This piece carries a servo motor on its machine and holds the front bearing and a brake. Datum: mounting face z = 0, z rearward, x and y from the shaft.
- Machine: spigot 110 j6 x 3.5; four 9 mm holes on a 130 circle at 45°, with 16 mm washers behind.
- Bearing: 55 x 13, front face at z = 12. The brake's pilot presses it from behind at z = 25.
- Brake: 92 across, from z = 27; four M5 screws from the front on a 63 circle, at 0° and every 90°, each with a copper sealing ring 9 x 1 under its head.
- Brake's plug: stands out past the 92 to y = 54.3, at x = 12 to 21, from z = 40. Its socket on the next body piece reaches forward to z = 50 with its screw, at x = -0.5 to 22 and up to y = 55.8.
- Optional shaft seal, 47 outside, ahead of the bearing.
- Next body piece: joint at z = 56, spigot 107 x 2.5, 3 mm dowel standing out 4 at (-27, -58.8).
- M5 screws through to it at (32.3, 54.2) and (-22, 57), repeated every 90°; heads 8.5 x 5, below the mounting face.
- Loads: 840 N radial at the bearing, 26 Nm.
- Within 130 mm square; splashed; 12,000 a year.

A hollow piece with this many holes, 12,000 times a year, pays for a die, so it is cast in A380 and then turned from both sides for spigot, bearing seat and rear register. The bearing seat ends in a shoulder at z = 12, 4 mm wide, because the seal's bore ahead of it is 47. The hub's rear face stops at 26.7. That leaves 0.3 mm to the brake, so the brake screws clamp the bearing and not the hub.

The 840 N spread over 55 x 13 mm is only 1.2 MPa on the seat. A recess 12.5 deep runs round the central boss and leaves a 4 mm floor. Round the boss, 43 mm from the shaft, that floor carries 840 / (π x 43 x 4) = 1.6 MPa, so thick metal is not needed. Behind the mounting holes the barrel is cut in, so that a 16 mm washer lies flat.

Flange screws sit in 9.5 mm counterbores 6 deep, which hides their 5 mm heads. The dowel's hole is 3.1 mm: the register centres the joint, and the dowel only sets the angle.

The model, in FreeCAD:

```python
"""Front shield."""

import math
import FreeCAD as App
import Part
from FreeCAD import Vector

AXIS_HEIGHT = 63
FRAME = 2 * AXIS_HEIGHT
FRONT_LENGTH = 56
STOCK = 0.5
WALL = 4
LEAD_IN = 0.5
CHANNEL = 39.5
RELIEF_R, RELIEF_ROOT = 8.5, 31.5  # a washer ISO 7089 M8, 16 across, lies flat behind each mounting hole
PANEL_WIDTH = 39
PANEL_FROM = 10
PANEL_DEPTH = 0.8
FLANGE_THICK, FLANGE_CORNERS_D, FLANGE_KNEE, FLANGE_TIP, FLANGE_CROWN_R = 8, 155, 35, 8.5, 90
SPIGOT_D, SPIGOT_HIGH, MOUNT_PCD, MOUNT_D, MOUNT_CHAMFER = 110, 3.5, 130, 9, 1
RECESS_D, RECESS_DEEP, BOSS_D, BOSS_AT = 104, 12.5, 85, 3
SEAL_D, SEAL_RIM_D, SEAL_RIM_AT = 47, 51, 1  # seat for the optional lip seal DIN 3760 30 x 47
HUB_D, BRAKE_PCD, BRAKE_SCREW_AT, SHELL_HALF, SHELL_DRAFT = 62, 63, 10.5, 62.7, 0.8
LONG_SCREW, SHORT_SCREW = (32.3, 54.2), (-22, 57)
M5_CLEAR = 5.5
M5_HEAD_BORE = 9.5
FLANGE_SCREW_AT = 6
DOWEL_REAMED = 4.3
DOWEL_DRILL = 2.9
DOWEL_DRILLED = 5.2
DOWEL_FREE_D = 3.1  # round the free end of a dowel: the spigots centre, and the dowels only clock
FRONT_DOWEL = (-27, -58.8)
ROOM_D, BAY_FROM, BAY_TO, BAY_TOP = 105, -15.5, 26, 58.5
REGISTER_D = 107
REGISTER_HIGH = 2.5
FRONT_BEARING, FRONT_BEARING_AT = (30, 55, 13), 12  # 6006
BRAKE_AT = 27
HUB_FACE = BRAKE_AT - 0.3  # the yoke stands off the shield, so that its screws clamp the bearing's outer ring

ORIGIN, X_DIR, Z_DIR = Vector(0, 0, 0), Vector(1, 0, 0), Vector(0, 0, 1)


def turned(point, degrees):
    """A point of the cross-section, turned about the shaft."""
    c, s = math.cos(math.radians(degrees)), math.sin(math.radians(degrees))
    return (point[0] * c - point[1] * s, point[0] * s + point[1] * c)


def pinwheel(point):
    return [turned(point, 90 * k) for k in range(4)]


def bolt_circle(diameter, count, start):
    return [turned((diameter / 2, 0), start + 360 * k / count) for k in range(count)]


def lean(length, degrees):
    return length * math.tan(math.radians(degrees))


FLANGE_HOLES = [turned(spot, 90 * k) for k in range(4) for spot in (LONG_SCREW, SHORT_SCREW)]
MOUNT_HOLES = bolt_circle(MOUNT_PCD, 4, 45)
BRAKE_HOLES = bolt_circle(BRAKE_PCD, 4, 0)


def four(shape):
    """The shape, repeated at each quarter turn about the shaft."""
    return [shape.rotated(ORIGIN, Z_DIR, 90 * k) for k in range(4)]


def all_round(quarter):
    """The (x, y, radius) corners of a quarter, carried on round the shaft."""
    return [(*turned((x, y), 90 * k), radius) for k in range(4) for x, y, radius in quarter]


def rounded(corners, z=0, inset=0):
    """A counter-clockwise outline with (x, y, radius) corners, drawn in by the inset."""
    points = [Vector(x, y, z) for x, y, radius in corners]
    count = len(points)
    bends = []
    for k in range(count):
        come = (points[k] - points[k - 1]).normalize()
        go = (points[(k + 1) % count] - points[k]).normalize()
        left = Vector(-come.y - go.y, come.x + go.x, 0)
        corner = points[k] + left * (inset / (1 + come.dot(go)))
        radius = corners[k][2]
        if radius:
            radius -= math.copysign(inset, come.cross(go).z)
        half = come.getAngle(go) / 2
        reach = radius * math.tan(half)
        inward = (go - come).normalize()
        bends.append((corner - come * reach, corner + inward * (radius / math.cos(half) - radius), corner + go * reach))
    edges = []
    for k, (start, middle, end) in enumerate(bends):
        if corners[k][2]:
            edges.append(Part.Arc(start, middle, end).toShape())
        edges.append(Part.LineSegment(end, bends[(k + 1) % count][0]).toShape())
    return Part.Wire(edges)


def tapered(corners, z, height, degrees):
    """A drafted block, which narrows away from its outline at z."""
    return Part.makeLoft([rounded(corners, z), rounded(corners, z + height, lean(abs(height), degrees))], True, True)


def lathe(*points):
    """Half a section, as (radius, z), revolved about z."""
    section = [Vector(r, 0, z) for r, z in points]
    return Part.Face(Part.makePolygon(section + section[:1])).revolve(ORIGIN, Z_DIR, 360)


def beyond_spigot(diameter, face, tip):
    """What is turned off a joint face to leave a chamfered spigot."""
    r, way = diameter / 2, math.copysign(1, tip - face)
    return lathe((0, tip), (r - LEAD_IN, tip), (r, tip - way * LEAD_IN), (r, face), (FRAME, face), (FRAME, tip + 5 * way), (0, tip + 5 * way))


def bores(diameter, deep, spots):
    return [Part.makeCylinder(diameter / 2, deep, Vector(x, y, 0)) for x, y in spots]


def blind_hole(diameter, deep, drill, drilled):
    """A tapped or reamed hole over its deeper drilling, from z = 0 downward."""
    return lathe((0, 0), (diameter / 2, 0), (diameter / 2, -deep), (drill / 2, -deep), (drill / 2, -drilled), (0, -drilled - lean(drill / 2, 20)))


def cored(diameter, z, deep, spots, draft=1.5):
    """What the die's tapered pins leave: leads for the drill, and hollows in thick places."""
    r, high = diameter / 2, abs(deep)
    way = Vector(0, 0, math.copysign(1, deep))
    return [Part.makeCone(r, r - lean(high, draft), high, Vector(x, y, z), way) for x, y in spots]


def flange_outline():
    """The square with crowned sides and trimmed corners."""
    knee = (AXIS_HEIGHT, FLANGE_KNEE)
    tip = turned((FLANGE_CORNERS_D / 2, -FLANGE_TIP / 2), 45)
    return all_round([(*knee, FLANGE_CROWN_R), (*tip, 6), (*tip[::-1], 6), (*knee[::-1], FLANGE_CROWN_R)])


def room(mouth, floor, diameter, draft, bay_floor_top):
    """The hollow of a shield: a round room, and a bay behind each flat side."""
    shrink = lean(abs(floor - mouth), draft)
    sections = []
    for z, top, less in ((mouth, BAY_TOP, 0), (floor, bay_floor_top, shrink)):
        left, right = BAY_FROM + less, BAY_TO - less
        sections.append(rounded([(left, top - 24, 4), (right, top - 24, 4), (right, top, 4), (left, top, 4)], z))
    bay = Part.makeLoft(sections, True, True)
    return [lathe((0, mouth), (diameter / 2, mouth), (diameter / 2 - shrink, floor), (0, floor))] + four(bay)


def side_panels(closed, closed_half, mouth, mouth_half):
    """The shallow fields on both sides, which open toward the joint."""
    sections = []
    for z, half, width in ((closed, closed_half, PANEL_WIDTH - 0.5), (mouth, mouth_half, PANEL_WIDTH + 0.7)):
        points = [Vector(half - PANEL_DEPTH, -width / 2, z), Vector(half + 1, -width / 2 - 0.4, z),
                  Vector(half + 1, width / 2 + 0.4, z), Vector(half - PANEL_DEPTH, width / 2, z)]
        sections.append(Part.makePolygon(points + points[:1]))
    panel = Part.makeLoft(sections, True, True)
    return [panel, panel.mirror(ORIGIN, X_DIR)]


def kidney_outline(z, width):
    """A slot along an arc about the shaft."""
    r, w, start, end = 35.1, width / 2, 17, 17 + 56
    middle = (start + end) / 2
    stops = [((r + w, 0), start), ((r + w, 0), middle), ((r + w, 0), end), ((r, w), end),
             ((r - w, 0), end), ((r - w, 0), middle), ((r - w, 0), start), ((r, -w), start)]
    points = [Vector(*turned(p, angle), z) for p, angle in stops]
    return Part.Wire([Part.Arc(points[k], points[k + 1], points[(k + 2) % 8]).toShape() for k in (0, 2, 4, 6)])


def front_shield_casting():
    back, floor = FRONT_LENGTH + STOCK, RECESS_DEEP + WALL
    eighth = [(SHELL_HALF, 26, 60), (61, CHANNEL + 0.5, 2), (53, CHANNEL + 0.2, 15), (RELIEF_ROOT, RELIEF_ROOT, RELIEF_R)]
    barrel = all_round(eighth + [(y, x, radius) for x, y, radius in eighth[-2::-1]])
    flange = tapered(flange_outline(), FLANGE_THICK, -FLANGE_THICK - STOCK, 1.7)
    shell = tapered(barrel, FLANGE_THICK, back - FLANGE_THICK, SHELL_DRAFT)
    casting = flange.fuse(shell).removeSplitter()
    casting = casting.cut(side_panels(PANEL_FROM, SHELL_HALF, back, SHELL_HALF - lean(back - FLANGE_THICK, SHELL_DRAFT)))

    # spigot, and the deep recess round the raised boss
    tip = -SPIGOT_HIGH - STOCK
    spigot = lathe((0, tip), (SPIGOT_D / 2 + STOCK, tip), (SPIGOT_D / 2 + STOCK + 0.2, -STOCK), (0, -STOCK))
    casting = casting.fuse(spigot).removeSplitter()
    recess = Part.Face(rounded([
        (0, tip, 0), (RECESS_D / 2, tip, 0), (RECESS_D / 2 - 0.8, RECESS_DEEP, 1.5), (BOSS_D / 2 + 0.6, RECESS_DEEP, 1.5),
        (BOSS_D / 2, BOSS_AT, 1.5), (SEAL_RIM_D / 2 + 0.3, BOSS_AT, 0), (SEAL_RIM_D / 2, SEAL_RIM_AT - STOCK, 0),
        (SEAL_D / 2 - 0.3, SEAL_RIM_AT - STOCK, 0), (SEAL_D / 2 - 0.8, FLANGE_THICK, 0), (0, FLANGE_THICK, 0)]))
    recess = recess.rotated(ORIGIN, X_DIR, 90)
    casting = casting.cut(recess.revolve(ORIGIN, Z_DIR, 360)).removeSplitter()

    # brake room, bearing hub and its four screw bosses
    casting = casting.cut(room(back, floor, ROOM_D - 2, 1.6, BAY_TOP - 1.1)).removeSplitter()
    hub = cored(HUB_D, floor, HUB_FACE + STOCK - floor, [(0, 0)], 3)
    bosses = cored(12, floor, HUB_FACE + STOCK - floor, BRAKE_HOLES, 3)
    casting = casting.fuse(hub + bosses).removeSplitter()
    seat, shoulder = FRONT_BEARING[1] / 2, FRONT_BEARING_AT + STOCK
    casting = casting.cut(lathe((0, FLANGE_THICK), (SEAL_D / 2 - 0.8, FLANGE_THICK), (SEAL_D / 2 - 0.4, shoulder), (seat - 0.95, shoulder),
                                (seat - 0.3, HUB_FACE + STOCK), (0, HUB_FACE + STOCK))).removeSplitter()

    # hollows in the thick places, and cored leads for the screw holes
    kidney_top = BOSS_AT + 3
    kidney = Part.makeLoft([kidney_outline(floor, 8), kidney_outline(kidney_top, 8 - 2 * lean(floor - kidney_top, 2.5))], True, True)
    casting = casting.cut(four(kidney))
    outline = [(-13.5, 52.2), (-3, 54), (7, 54), (24.2, 48), (24.2, 55), (22, 57.3), (-12, 57.3)]
    pocket = tapered([(x, y, 1.5) for x, y in outline], floor, -11.5, 2.5)
    casting = casting.cut(four(pocket)).removeSplitter()
    for pins in (
        cored(13.6, back, floor - back, pinwheel((28.2, 43)), 1.3),
        cored(3.3, floor, -10, pinwheel((31.8, 44.9)), 2),
        cored(M5_HEAD_BORE - 0.6, BOSS_AT, BRAKE_SCREW_AT - BOSS_AT - STOCK, BRAKE_HOLES, 3),
        cored(M5_CLEAR - STOCK, BRAKE_SCREW_AT - STOCK, 14, BRAKE_HOLES),
        cored(M5_HEAD_BORE - 0.6, -STOCK, FLANGE_SCREW_AT, FLANGE_HOLES, 3),
        cored(M5_CLEAR - STOCK, FLANGE_SCREW_AT - STOCK, 24.5, FLANGE_HOLES),
        cored(M5_CLEAR - STOCK, back, -24.5, FLANGE_HOLES),
        cored(10, back, WALL - back, pinwheel((-31.2, 52.2)), 1.2),
    ):
        casting = casting.cut(pins)
    return casting.removeSplitter()


seat, seal, register, out = FRONT_BEARING[1] / 2, SEAL_D / 2, REGISTER_D / 2, FRAME
shield = front_shield_casting()
shield = shield.cut(beyond_spigot(SPIGOT_D, 0, -SPIGOT_HIGH)).removeSplitter()

# seal seat, bearing seat, hub face, register and joint face
deep = FRONT_LENGTH - REGISTER_HIGH - 0.5
shield = shield.cut(lathe(
    (0, 0), (30, 0), (30, SEAL_RIM_AT), (seal + LEAD_IN, SEAL_RIM_AT), (seal, SEAL_RIM_AT + LEAD_IN), (seal, FRONT_BEARING_AT), (seat, FRONT_BEARING_AT),
    (seat, HUB_FACE - 0.3), (seat + 0.3, HUB_FACE), (40, HUB_FACE), (40, deep), (register, deep), (register, FRONT_LENGTH - LEAD_IN),
    (register + LEAD_IN, FRONT_LENGTH), (out, FRONT_LENGTH), (out, FRONT_LENGTH + 5), (0, FRONT_LENGTH + 5))).removeSplitter()
shield = shield.cut(bores(MOUNT_D, FLANGE_THICK, MOUNT_HOLES))
shield = shield.cut(cored(MOUNT_D + 2 * MOUNT_CHAMFER, 0, MOUNT_CHAMFER, MOUNT_HOLES, 45))
shield = shield.cut(bores(M5_CLEAR, FRONT_LENGTH, FLANGE_HOLES + BRAKE_HOLES))
shield = shield.cut(bores(M5_HEAD_BORE, FLANGE_SCREW_AT, FLANGE_HOLES))
shield = shield.cut(bores(M5_HEAD_BORE, BRAKE_SCREW_AT, BRAKE_HOLES))
dowel_hole = blind_hole(DOWEL_FREE_D, DOWEL_REAMED, DOWEL_DRILL, DOWEL_DRILLED)
shield = shield.cut(dowel_hole.translated(Vector(*FRONT_DOWEL, FRONT_LENGTH)))

result = shield.removeSplitter()
Part.show(result)
```
